Behind the driver of a small tractor stands a guard bar that also carries the work lamps. Each side needs a leg from the deck up to the bar's hoop. The driver has a separate roll-over hoop.

Datum: top of the leg's foot plate, at its centre; x outward, z up.
- The hoop's post is a 40 mm square tube at x = 230, directly behind the leg, from z = 540 upward.
- Two M12 bolts at z = 585 and 690 run fore and aft through leg, post and a 5 mm lamp plate in front. Spacer tubes of 17.2 mm outside diameter take their clamping force.
- A branch may push the hoop's top, at z = 1,385, with 2 kN fore or aft, shared by two legs.
- Rain must drain out at the foot.
- 50 a year.

The leg has to step 230 mm outward between deck and hoop. One bent tube does that without a welded knee. I use 40 × 40 × 4 mm S355, whose flat face lies against the hoop's post.

At the foot each leg takes 1 kN × 1,385 mm / 5,540 mm³ = 250 MPa, below the yield of 355 MPa.

The tube rises 295 mm to its first corner, runs outward at 45° and turns upright again, ending at z = 725. Both bends have a 120 mm radius, three times the tube's width, so one bending die makes them. The upper bend ends at z = 575, just below the lower bolt hole, so the bolted part is straight.

The two cross holes are 17.5 mm for the spacer tubes, which keep the bolts from crushing the walls. The open lower end lets water run to the foot plate. A drain hole in that plate alone would end on the closed deck and keep the rain in the leg, and at the leg's centre the frame plate under the deck, which stands from there forward, would cover half of it. So I ask the designers of the foot plate and the deck for an 8 mm hole through both, 10 mm behind the centre of each leg, in place of the foot plate's 10 mm hole at the centre. It lies 2 mm inside the tube's rear wall and 6 mm clear of the frame plate.

The part in FreeCAD (millimetres):

```python
"""Roll bar leg."""

import math

import FreeCAD as App
import Part
from FreeCAD import Vector

FRAME_Z = 400
FRAME_H = 150
DECK_T = 5
TOP_Z = FRAME_Z + FRAME_H
DECK_Z = TOP_Z + DECK_T
BAR = 40
BAR_T = 4
BAR_R = 120
BAR_X = 455
BAR_KNEE_Z = 1090
BAR_BOLT_Z = (1150, 1255)
BAR_FOOT_X = 225
BAR_FOOT_T = 10
BAR_LEG_TOP_Z = 1290
CRUSH_HOLE_D = 17.5


def rounded_rectangle(width, height, radius):
    """A face in the xy plane, centred on the origin."""
    x, y = width / 2, height / 2
    cx, cy = x - radius, y - radius
    up = Vector(0, 0, 1)
    return Part.Face(Part.Wire([
        Part.makeLine(Vector(x, -cy, 0), Vector(x, cy, 0)),
        Part.makeCircle(radius, Vector(cx, cy, 0), up, 0, 90),
        Part.makeLine(Vector(cx, y, 0), Vector(-cx, y, 0)),
        Part.makeCircle(radius, Vector(-cx, cy, 0), up, 90, 180),
        Part.makeLine(Vector(-x, cy, 0), Vector(-x, -cy, 0)),
        Part.makeCircle(radius, Vector(-cx, -cy, 0), up, 180, 270),
        Part.makeLine(Vector(-cx, -y, 0), Vector(cx, -y, 0)),
        Part.makeCircle(radius, Vector(cx, -cy, 0), up, 270, 360),
    ]))


def hollow_section(width, height, wall):
    """A cold-formed hollow section, EN 10219."""
    outer = rounded_rectangle(width, height, 2 * wall)
    inner = rounded_rectangle(width - 2 * wall, height - 2 * wall, wall)
    return outer.cut(inner).Faces[0]


def round_bar(start, end, d):
    """A round bar between two points."""
    way = end - start
    return Part.makeCylinder(d / 2, way.Length, start, way)


def bent_tube(path, radius, section):
    """A tube bent in the xz plane through the corners (x, z)."""
    points = [Vector(x, 0, z) for x, z in path]
    start = points[0]
    section = section.translated(start)
    pieces = []
    for previous, corner, following in zip(points, points[1:], points[2:]):
        before = (corner - previous).normalize()
        after = (following - corner).normalize()
        axis = before.cross(after).normalize()
        angle = before.getAngle(after)
        setback = radius * math.tan(angle / 2)

        # straight run up to the bend
        bend_start = corner - before * setback
        pieces.append(section.extrude(bend_start - start))
        section = section.translated(bend_start - start)

        # bend
        centre = bend_start + axis.cross(before) * radius
        pieces.append(section.revolve(centre, axis, math.degrees(angle)))
        section = section.rotated(centre, axis, math.degrees(angle))
        start = corner + after * setback
    pieces.append(section.extrude(points[-1] - start))
    return pieces[0].multiFuse(pieces[1:]).removeSplitter()


BAR_FOOT_Z = DECK_Z + BAR_FOOT_T
BAR_LEG_PATH = [(0, 0), (0, BAR_KNEE_Z - BAR_FOOT_Z - BAR_X + BAR_FOOT_X), (BAR_X - BAR_FOOT_X, BAR_KNEE_Z - BAR_FOOT_Z), (BAR_X - BAR_FOOT_X, BAR_LEG_TOP_Z - BAR_FOOT_Z)]


def make_roll_bar_leg():
    x = BAR_X - BAR_FOOT_X
    leg = bent_tube(BAR_LEG_PATH, BAR_R, hollow_section(BAR, BAR, BAR_T))
    for z in BAR_BOLT_Z:
        leg = leg.cut(round_bar(Vector(x, -BAR, z - BAR_FOOT_Z), Vector(x, BAR, z - BAR_FOOT_Z), CRUSH_HOLE_D))
    return leg


result = make_roll_bar_leg()
Part.show(result)
```
